This is the left landing leg of a spray drone that weighs 35 kg full. Datum: the ground at z = 0, x to the right from the middle, y aft.

- Two upright sockets of 20.2 mm bore stand at (-117, -185) and (-127, 150), from z = 331 down to 296. An M4 bolt crosses each along x at z = 306.
- Above them, holes of 20.4 mm in two plates, at z = 331 to 333 and 383 to 385, steady the leg.
- The drone must stand on a 15 degree slope; its centre of gravity is up to 400 mm high.
- Landing on this side alone brings three times the full weight, 1,030 N.
- Mud, fertiliser, rinsing.
- 200 a year.

One continuous tube can be both uprights and the skid, with no joint near the ground. I bend 20 x 1.5 mm 6061 while it is still soft from solution treatment and quenching, age it to T6 and then drill it. Annealed tube would not harden by ageing alone. All bends have a 40 mm radius, twice the diameter, so one tool makes them.

Both ends run on through the sockets to the upper plate, which takes their moment over almost 90 mm.

The skid lies 181 to 197 mm out and touches the ground from about y = -175 to 212. With the weight 400 mm up, 175 mm gives 23 degrees before it tips.

In the hard landing each upright carries 515 N. Its lever of about 82 mm makes 42 N m, and some 145 MPa at the section weakened by the 4.5 mm bolt hole. The rear bend sees about 105 MPa. Yield is near 240 MPa. The tube has no damper, so harder knocks go straight into the frame.

CAD program (CadQuery, mm):

```python
"""Left leg."""

import cadquery as cq

CLEAR = {3: 3.4, 4: 4.5, 6: 6.6}  # clearance holes
ARM_Z = 358
SHEET = 2
FRAME_GAP = 50
LOWER_TOP, UPPER_UNDER = ARM_Z - FRAME_GAP / 2, ARM_Z + FRAME_GAP / 2
BELLY, DECK = LOWER_TOP - SHEET, UPPER_UNDER + SHEET
LEG_D, LEG_WALL, LEG_BEND = 20, 1.5, 40
SOCKET_BOLT = 25
FRONT_LEG, REAR_LEG = (117, -185), (127, 150)
LEG_PATH = [(*FRONT_LEG, DECK), (*FRONT_LEG, 172), (199, -226, LEG_D / 2), (180, 226, LEG_D / 2), (188, 304, 68), (*REAR_LEG, 262), (*REAR_LEG, DECK)]


def make_right_leg():
    path = cq.Wire.makePolygon([cq.Vector(*p) for p in LEG_PATH]).fillet(LEG_BEND)
    tube = (
        cq.Workplane("XY", origin=LEG_PATH[0])
        .circle(LEG_D / 2)
        .circle(LEG_D / 2 - LEG_WALL)
        .sweep(cq.Workplane(obj=path), transition="transformed")
    )
    bolts = (
        cq.Workplane("YZ")
        .pushPoints([(y, BELLY - SOCKET_BOLT) for _, y in (FRONT_LEG, REAR_LEG)])
        .circle(CLEAR[4] / 2)
        .extrude(REAR_LEG[0] + LEG_D)
    )
    return tube.cut(bolts)


result = make_right_leg().mirror("YZ")
```
